This coupling joins a removable stirring shaft to the joint under the motor. Its pivot is the datum, and everything else is measured down from there.

Above hangs a link with a tongue 8 mm thick, rounded to 9 mm radius about the pivot; the link's shoulders are 12 mm above the pivot. A 5 mm m6 dowel pin, 20 mm long, passes through the tongue, which rocks on it by 2.9° either way. The pin must stay fixed in our part and not stick out.

The shaft is a 12 mm steel core in a 16 mm PTFE sleeve. The core's end, turned to 11.96 mm, sits at 15 mm. A flat on it, 1 mm deep, runs from 22 to 32 mm. The sleeve ends at 40 mm, but after an autoclave cycle it can be up to 6.7 mm longer for a while, and the shaft must still go in fully.

It transmits 1.6 N m at 450 rpm and carries about 10 N. Users free the shaft with one hand tool. Solvent vapour is present. 300 a year.

The part is a round bar with a slot at one end and a stepped bore at the other, so I turn it from 20 mm bar. Stainless 304 needs no coating, which would spoil the fits.

The pivot end is a ball of 10 mm radius, 2 mm clear of the link's shoulders. Its slot is 8.2 mm wide and 12 mm deep from the pivot, 3 mm clear of the tongue's nose. The pin holes are reamed to 4.97 mm, so the pin is tight in both ears and ends flush.

The 12 mm bore stops at 15 mm, leaving a 3 mm floor on which the core seats. Its mouth is opened to 17 mm for 8 mm, which takes a sleeve that is still 6.7 mm too long.

One M5 socket screw bears on the core's flat. At 2 N m it presses with 2 / (0.2 x 0.005) = 2,000 N, and friction holds 2,000 x 0.15 x 11 mm = 3.3 N m. If it slackens by up to a turn, the flat's end still catches on it and the shaft can't fall. After 1 / 0.8 = 1.25 turns it clears the 1 mm step and the shaft can drop, so the screw must have a locking patch, whose drag is added to the 2 N m when tightening, and be renewed once it turns freely by hand.

CAD program (FreeCAD, mm):

```python
"""Lower fork."""

import FreeCAD as App
import Part
from FreeCAD import Vector

PIVOT_SEAT = 4.97
FORK_D, FORK_ROOT, ROOT_R = 20, 12, 3  # the fork ends in a ball about its pivot
FORK_SLOT = 8.2
LOWER_L, LOWER_SCREW = 40, 27
GROWTH_D, GROWTH = 17, 8  # room in the lower fork for the sleeve, which outgrows its core by 6.7 at 121 C
CORE_D = 12
CORE_IN = 25
CORE_FLAT = 1

LOWER_TIP = Vector(CORE_D / 2 - CORE_FLAT, 0, LOWER_SCREW)


def tap(tip, way, d, wall):
    """Threads through a wall, from the bore outward."""
    return Part.makeCylinder(d / 2, wall + 4, tip - way * 2, way)


def fork(length, screw):
    """The pivot lies along y at the origin; the hub rises along z, which points down in use."""
    r = FORK_D / 2
    ball = Part.makeSphere(r, Vector(0, 0, 0), Vector(0, 0, 1), -90, 0, 360)
    barrel = Part.makeCylinder(r, length - 0.5)
    rim = Part.makeCone(r, r - 0.5, 0.5, Vector(0, 0, length - 0.5))
    hub = ball.multiFuse([barrel, rim]).removeSplitter()

    slot = Part.makeBox(
        2 * FORK_D, FORK_SLOT, 2 * FORK_D,
        Vector(-FORK_D, -FORK_SLOT / 2, FORK_ROOT - 2 * FORK_D),
    )
    root_edges = [
        e for e in slot.Edges
        if e.CenterOfMass.z > FORK_ROOT - 0.01 and e.BoundBox.XLength > FORK_D
    ]
    slot = slot.makeFillet(ROOT_R, root_edges)

    pivot = Part.makeCylinder(PIVOT_SEAT / 2, 2 * FORK_D, Vector(0, -FORK_D, 0), Vector(0, 1, 0))

    hub = hub.cut(slot)
    hub = hub.cut(pivot)
    return hub.cut(tap(screw, Vector(1, 0, 0), 5, 8))


lower = fork(LOWER_L, LOWER_TIP)
core_bore = Part.makeCylinder(CORE_D / 2, CORE_IN + 1, Vector(0, 0, LOWER_L - CORE_IN))
growth_bore = Part.makeCylinder(GROWTH_D / 2, GROWTH + 1, Vector(0, 0, LOWER_L - GROWTH))
lower = lower.cut(core_bore).cut(growth_bore)

result = lower
Part.show(result)
```
